This part joins a lead to the circuit board of a solar inverter, and 1,800,000 are needed a year. The lead arrives level, its axis 10.9 mm above the board's top, and its stripped end is either 4 mm² of strands, about 2.6 mm across and carrying 16 A, or 1.5 mm² carrying 4.35 A; both are soldered. The board is 1.6 mm thick with two plated 2 mm holes at 3.6 mm pitch, square to the lead, an earthed floor lies 4 mm under it, and on the 4 mm² leads the next terminal, at up to 60 V difference, is centred 8.5 mm to the side. The 1.5 mm² leads carry 230 V mains, and their two terminals are centred 16 mm apart. A 0.25 mm polyester film covers the floor under the terminals, and silicone potting fills the housing after soldering.

A flat tab with an eye at lead height does the whole job, so it is stamped from 0.8 mm copper without a bend, then tinned for soldering.

The eye is 3 mm, which takes the 4 mm² strands with room for solder. The tab is 6.4 mm wide, leaving 1.7 mm of copper beside the eye and 2.1 mm of gap to the next terminal, or 9.6 mm between the two on the mains.

Two legs, each 1.6 mm wide, stop the tab from turning. Their diagonal is 1.8 mm, so they enter the 2 mm holes. The radii at their roots are only 0.1 mm, which clears the holes' rims; 0.4 mm at the inner roots would catch them and stand the tab about 0.1 mm off the board. They reach 1.8 mm below the board, enough for a solder fillet, and stay 2.2 mm off the floor. In air that is too little for the mains, whose basic insulation takes 3 mm, so the mains terminals rely on the film and on potting that fills the gap; they must not be powered without both.

The legs are the smallest section: 16 A / (2 x 1.6 x 0.8 mm²) = 6.3 A/mm². Over so short a path the whole terminal loses only about 15 mW. Legs two thicknesses wide also suit the punch.

CAD program (build123d, mm):

```python
"""Terminal."""

from build123d import *

DEPTH = 26.5
PORT_Z = -10
CRIMP_BORE = 3
BOARD_T = 1.6
STANDOFF = 4
BOARD_Z = STANDOFF - DEPTH
TERMINAL_W = 6.4
TERMINAL_T = 0.8
TERMINAL_LEGS = 3.6
LEG_W = 1.6
LEAD_OUT = 3.4


def rounded(corners):
    """An outline from (x, y, radius) corners."""
    with BuildSketch() as sketch:
        Polygon(*[(x, y) for x, y, _ in corners], align=None)
        for x, y, radius in corners:
            fillet(sketch.vertices().sort_by_distance((x, y))[0], radius)
    return sketch.sketch


def mirrored(half):
    return half + [(-x, y, radius) for x, y, radius in half[::-1]]


TAB = -BOARD_Z - BOARD_T + PORT_Z  # height of the leads over the board
LEG_IN, LEG_OUT = (TERMINAL_LEGS - LEG_W) / 2, (TERMINAL_LEGS + LEG_W) / 2
TERMINAL_OUTLINE = mirrored([(LEG_IN, 0, 0.1), (LEG_IN, -LEAD_OUT, 0.4), (LEG_OUT, -LEAD_OUT, 0.4), (LEG_OUT, 0, 0.1), (TERMINAL_W / 2, 0, 0.3), (TERMINAL_W / 2, TAB + TERMINAL_W / 2, 2.5)])  # the legs' roots clear the holes' rims

with BuildPart() as part:
    with BuildSketch():
        add(rounded(TERMINAL_OUTLINE))
        with Locations((0, TAB)):
            Circle(CRIMP_BORE / 2, mode=Mode.SUBTRACT)
    extrude(amount=TERMINAL_T)

result = part.part
```
